- Keeps a double-row bearing in its bore in a robot's wrist housing.
- Datum: the housing's floor, with which the bearing's face lies flush.
- Bearing: 15 x 35 mm; its fixed outer ring begins at 28.6 mm across, and nothing inside that may be touched.
- Housing: a round recess 60 mm across, with three M6 threads on a 46 mm circle.
- A gear hub, 25 mm across, turns through the middle. The gear's teeth, 55.5 across, run 9 mm above the floor.
- Thrust from the pinion: about 5.1 kN at the drive's rated torque and 9.6 kN at its peak, either way.
- Oil bath.
- Two in each wrist: 40 a year.

The ring may only press on the outer 3 mm of the bearing, and everything has to stay below a gear 9 mm away.

A flat washer with three holes will do, laser-cut from 4 mm S700MC and zinc plated. Its 30 mm bore keeps off everything within 28.6, clears the gear hub at 25, and still covers 2.5 mm of the outer ring all round. The outside is 58 mm, which drops into the recess with 1 mm to spare and leaves 2.7 mm of metal outside the screw holes.

Thickness is a balance. Each screw takes a third of the peak thrust, 3.2 kN, at about 7 mm from the middle of that overlap. Over a third of the bearing's rim, 37 mm, that would bend a 3 mm plate with some 400 MPa, and S235 yields at 235. The 4 mm S700MC sees some 230 MPa of the 700 it bears. With button heads of 3.3 mm, 1.7 mm remain under the teeth.

CAD program (build123d, mm):

```python
"""Bearing retainer. The screw heads bear on z = 0; the face at z = 4 lies on the housing's floor."""

import math
from typing import NamedTuple
from build123d import *

X, Y, Z, ORIGIN = Vector(1, 0, 0), Vector(0, 1, 0), Vector(0, 0, 1), Vector()
CUT = Mode.SUBTRACT
CLEARANCE = {3: 3.4, 4: 4.5, 5: 5.5, 6: 6.6, 8: 9, 10: 11, 12: 13.5, 16: 17.5}  # ISO 273, medium
COUNTERBORE = {3: 6.5, 4: 7.8, 5: 9.5, 6: 11, 8: 15, 10: 18, 12: 20, 16: 28}
CAP = "ISO4762"
BUTTON = "ISO7380"


def spot(at, way=Z):
    """A place whose Z points the given way."""
    way = Vector(way).normalized()
    lead = Y if abs(way.X) > 0.9 else X
    return Location(Plane(Vector(at), lead - way * lead.dot(way), way))


def polar(radius, angle):
    return radius * math.cos(math.radians(angle)), radius * math.sin(math.radians(angle))


def ring(centre, circle, count, start=0):
    """Places on a bolt circle."""
    return [centre * Pos(*polar(circle / 2, start + 360 * k / count)) for k in range(count)]


class Bolts(NamedTuple):
    """Screws of one size: their heads bear at seats, and they clamp grip before their thread takes."""
    d: int
    length: int
    grip: float
    seats: list
    head: str = CAP

    def at(self, *frames):
        return self._replace(seats=[frame * seat for frame in frames for seat in self.seats])

    def within(self, frame):
        return self.at(frame.inverse())

    def behind(self, wall):
        """The far face of the sheet that they go into."""
        return [seat * spot((0, 0, -self.grip - wall), -Z) for seat in self.seats]

    @property
    def mouths(self):
        return [seat * Pos(0, 0, -self.grip) for seat in self.seats]


RETAINER = (30, 58, 4)  # S700MC; 3 mm of S235 would yield at the peak thrust
RETAINER_BOLTS = Bolts(6, 12, RETAINER[2], ring(spot(ORIGIN, -Z), 46, 3, 90), BUTTON)


def outline(points):
    """A sketch through corners (x, y) or (x, y, radius)."""
    if sum(a[0] * b[1] - a[1] * b[0] for a, b in zip(points, [*points[1:], points[0]])) < 0:
        points = points[::-1]
    with BuildSketch(mode=Mode.PRIVATE) as sketch:
        Polygon(*(p[:2] for p in points), align=None)
        for radius in sorted({p[2] for p in points if len(p) > 2}):
            corners = [Vector(p[:2]) for p in points if p[2:] == (radius,)]
            fillet([v for v in sketch.vertices() if any((Vector(v) - c).length < 1e-4 for c in corners)], radius)
    return sketch.sketch


def turned(profile, *places, edge=0.5, mode=Mode.ADD):
    """Revolves corners (diameter, z) or (diameter, z, radius) about the Z of each place; square outer corners get a lead-in chamfer."""
    points = [(d / 2, *rest) for d, *rest in profile]
    sense = sum(a[0] * b[1] - a[1] * b[0] for a, b in zip(points, [*points[1:], points[0]]))
    corners = []
    for before, here, after in zip([points[-1], *points], points, [*points[1:], points[0]]):
        back, on = Vector(before[:2]) - Vector(here[:2]), Vector(after[:2]) - Vector(here[:2])
        square = abs(back.dot(on)) < 1e-6 and on.cross(back).Z * sense > 0 and min(back.length, on.length) > 2.5 * edge
        if edge and square and here[0] and len(here) == 2:
            corners += [tuple(Vector(here) + leg.normalized() * edge)[:2] for leg in (back, on)]
        else:
            corners.append(here)
    solid = Solid.revolve((Plane.XZ * outline(corners)).face(), 360, Axis.Z)
    add([place * solid for place in places or [Pos()]], mode=mode)


def sleeve(inside, outside, span, edge=0.5):
    turned([(inside, span[0]), (outside, span[0]), (outside, span[1]), (inside, span[1])], edge=edge)


def stepped(start, *steps, inside=0):
    """The profile of a shaft from z = start, through steps (diameter, up to z)."""
    levels = [start, *(z for _, z in steps)]
    return [(inside, start), *((d, z) for (d, top), bottom in zip(steps, levels) for z in (bottom, top)), (inside, levels[-1])]


def clear(bolts, sink=0):
    """Clearance holes through the grip, counterbored by sink above the seats."""
    d, wide = CLEARANCE[bolts.d], COUNTERBORE[bolts.d]
    turned(stepped(-bolts.grip - 0.5, (d, 0), (wide, sink)) if sink else stepped(-bolts.grip - 0.5, (d, 0.5)), *bolts.seats, edge=0, mode=CUT)


with BuildPart() as part:
    sleeve(*RETAINER[:2], (0, RETAINER[2]), edge=0)
    clear(RETAINER_BOLTS)

result = part.part
```
